- Stiffens and holds the curved clean-out door under an auger's tube. Two are used, 53 mm apart along the door's length of 119 mm.
- Datum: the tube's axis; depths are measured square down from it.
- Door: 4 mm sheet, outer radius 88.5 mm, wrapped 50 degrees to each side of the lowest line.
- Cheeks: two fixed 6 mm plates with inner faces 168 mm apart. M8 screws come through them at 100 mm depth.
- A 12 mm proximity switch, range 4 mm, looks through one cheek at 72 mm depth, in line with the middle of one rib's thickness, its face 1 mm behind the inner surface. It must see steel only when the door is in place.
- Load: about 150 N from the mix.
- Opened for cleaning, in dirt and wet.
- Two a year.

The rib fills the space between the cheeks: 167 mm wide, 0.5 mm short on each side so that the door drops in freely. Its upper edge is cut to the door's 88.5 mm radius and follows nearly the whole wrap, so the thin sheet is held to its curve. At the lowest line 23.5 mm of steel remains below.

The screws enter the ends, so thickness follows from the thread: an M8 hole in 15 mm plate leaves 3.5 mm on each side. The threads are 17 mm deep; a 20 mm screw through the 6 mm cheek uses 13.5.

The horns rise to 60 mm depth. That puts solid steel in front of the whole switch face, 1.5 mm away and well within its 4 mm range. Laser-cut mild steel, drilled and tapped at the ends, welded to the door and painted with the threads masked.

The part in build123d (millimetres):

```python
"""Door rib."""

import math
from functools import cache
from build123d import *

X = Vector(1, 0, 0)
Z = Vector(0, 0, 1)
SIDES = (-1, 1)  # left, right
LOW = (Align.CENTER, Align.CENTER, Align.MIN)
PITCH = {3: 0.5, 4: 0.7, 5: 0.8, 6: 1, 8: 1.25, 10: 1.5, 12: 1.75}


def tan(a):
    return math.tan(math.radians(a))


def round_tube(d, wall):
    return {"type": "tube", "d": d, "wall": wall}


AUGER_TUBE = round_tube(168, 5)
TUBE_R = AUGER_TUBE["d"] / 2
DOOR_T = 4
DOOR_GAP = 0.5
RIB_T = 15
RIB_TS = (-112, -60)
DOOR_SCREW_T = -100


def facing(origin, z=Z, x=None):
    """A place whose z looks along z."""
    return Plane(Vector(origin), x_dir=x, z_dir=z).location


def holes(d, points, way=Z, depth=None):
    """Holes from the points along way, or right through both ways."""
    with Locations(*[facing(p, way) for p in points]):
        Cylinder(d / 2, depth or 300, align=LOW if depth else Align.CENTER, mode=Mode.SUBTRACT)


def blind_holes(d, points, way, depth):
    """Tapped blind holes, with the tap drill's run-out and point."""
    core, deep = (d - PITCH[d]) / 2, depth + 3 * PITCH[d]
    holes(d, points, way, depth)
    holes(2 * core, points, way, deep)
    with Locations(*[facing(Vector(p) + way * deep, way) for p in points]):
        Cone(core, 0, core / tan(59), align=LOW, mode=Mode.SUBTRACT)


def rectangle(a, b, r=3, x=0, y=0):
    with BuildSketch() as outline:
        with Locations((x, y)):
            RectangleRounded(a, b, r) if r else Rectangle(a, b)
    return outline.sketch


def plate(outline, t, mode=Mode.ADD):
    extrude(outline, amount=t, dir=Z, mode=mode)


DOOR_R = TUBE_R + DOOR_GAP


@cache
def make_door_rib():
    """It lies between the cheeks, which the door's screws pass; y = 0 is the tube's axis."""
    half = TUBE_R - DOOR_GAP
    with BuildPart() as rib:
        plate(rectangle(2 * half, RIB_TS[1] - RIB_TS[0], 2, y=sum(RIB_TS) / 2), RIB_T)
        holes(2 * (DOOR_R + DOOR_T), [(0, 0)])
        for s in SIDES:
            blind_holes(8, [(s * half, DOOR_SCREW_T, RIB_T / 2)], -s * X, 17)
    return rib.part


result = make_door_rib()
```
